- Job: ties neighbouring legs of a welded robot stand together, at the top and near the floor.
- Datum: the stand's vertical axis and the floor.
- Legs: 150 mm square tubes with 12 mm corner radii, centred 340 mm from the axis both ways. The gap between two legs is 530 mm.
- The upper ties carry a plate whose underside is 472 mm above the floor. The lower ones are centred at 90 mm.
- A 540 mm round opening on the axis must stay free for service.
- Load: when the robot stops hard, each end takes 0.9 kN·m of bending in the vertical plane.
- The stand is painted after welding and used indoors.
- Needed: 800 a year.

The piece has to fill a 530 mm gap and stiffen a frame, so it is a sawn length of rectangular tube in S235, which welds without preheating.

The section is 100 × 60 × 4 mm, laid flat. Its 100 mm width fits on the flat of the leg's face, which is 150 − 2 × 12 = 126 mm wide, so both sides of the end can be welded. It also gives the top plate a broad support.

In the vertical plane the tube's modulus is about 23,000 mm³. The end moment gives 0.9 × 10⁶ / 23,000 = 39 MPa, far below the 235 MPa yield.

Both ends are closed by the legs. A 6 mm hole in the middle of one wide side lets hot air out during welding.

The model, in build123d:

```python
"""Pedestal rail. The origin is the middle of one end; z runs along the rail and y is up in the stand, so the vent faces down."""

from typing import NamedTuple
from build123d import *

class Holes(NamedTuple):
    """Drilled holes that open toward `out`; with a thread length they are tapped, d is the thread's size, and a fine thread gives its pitch."""
    spots: list
    out: tuple
    d: float
    depth: float
    thread: float = 0
    sink: float = 0
    pitch: float = 0


SOUTH = (0, -1, 0)
TAP_DRILL = {3: 2.5, 4: 3.3, 5: 4.2, 6: 5, 8: 6.8, 10: 8.5, 12: 10.2, 16: 14, 20: 17.5}


def drill_size(holes):
    return holes.d if not holes.thread else holes.d - holes.pitch if holes.pitch else TAP_DRILL[holes.d]


LEAD_IN = 1
LEG = 150
LEG_AT = 340
RAIL_W = 100
RAIL_H = 60
RAIL_WALL = 4
RAIL_L = 2 * LEG_AT - LEG
VENT = 6


def outline(corners):
    """A polygon; a corner's third number is its radius, or with a minus its bevel."""
    with BuildSketch() as sketch:
        Polygon(*[c[:2] for c in corners], align=None)
        for x, y, size in (c for c in corners if len(c) > 2):
            (fillet if size > 0 else chamfer)(sketch.vertices().sort_by_distance((x, y, 0))[0], abs(size))
    face = sketch.face()
    return face if face.normal_at().Z > 0 else -face


def oblong(x0, x1, y0, y1, radius=0):
    return outline([(x, y, radius) if radius else (x, y) for x, y in ((x0, y0), (x1, y0), (x1, y1), (x0, y1))])


def spin(profile, at=Location(), mode=Mode.ADD):
    """Revolves a profile of (r, z) about the z of `at`."""
    revolve(at * (Plane.XZ * outline(profile)), Axis(at), mode=mode)


def facing(spot, out):
    """The place at a spot whose z points along `out`."""
    return Plane(spot, z_dir=out).location


def drill(*groups):
    for holes in groups:
        with Locations(*[facing(spot, holes.out) for spot in holes.spots]):
            if holes.thread:
                Hole(holes.d / 2, holes.thread)
            if holes.sink:
                CounterSinkHole(holes.d / 2, holes.sink / 2, holes.depth, 90)
            elif holes.depth > holes.thread:
                Hole(drill_size(holes) / 2, holes.depth)


def machine(*seats):
    for seat in seats:
        r, top = seat.outer / 2, seat.height + 0.5
        wall = [(r, seat.mouth - LEAD_IN), (r + LEAD_IN, seat.mouth), (r + LEAD_IN, top)] if seat.mouth else [(r, top)]
        for spot in seat.spots:
            spin([(seat.inner / 2, 0), (r, 0), *wall, (seat.inner / 2, top)], facing(spot, seat.out), Mode.SUBTRACT)


def pierced(face, *openings):
    with BuildSketch() as sketch:
        add(face)
        add(list(openings), mode=Mode.SUBTRACT)
    return sketch.face()


PEDESTAL_RAIL_HOLES = [Holes([(0, -RAIL_H / 2, RAIL_L / 2)], SOUTH, VENT, RAIL_WALL)]  # vent


def hollow_section(w, h, wall, corner=0):
    corner = corner or 2 * wall
    return pierced(oblong(-w / 2, w / 2, -h / 2, h / 2, corner), oblong(wall - w / 2, w / 2 - wall, wall - h / 2, h / 2 - wall, corner - wall))


face = hollow_section(RAIL_W, RAIL_H, RAIL_WALL)
thickness = RAIL_L
holes = PEDESTAL_RAIL_HOLES
seats = ()

with BuildPart() as part:
    extrude(face, thickness)
    machine(*seats)
    drill(*holes)

result = part.part
```
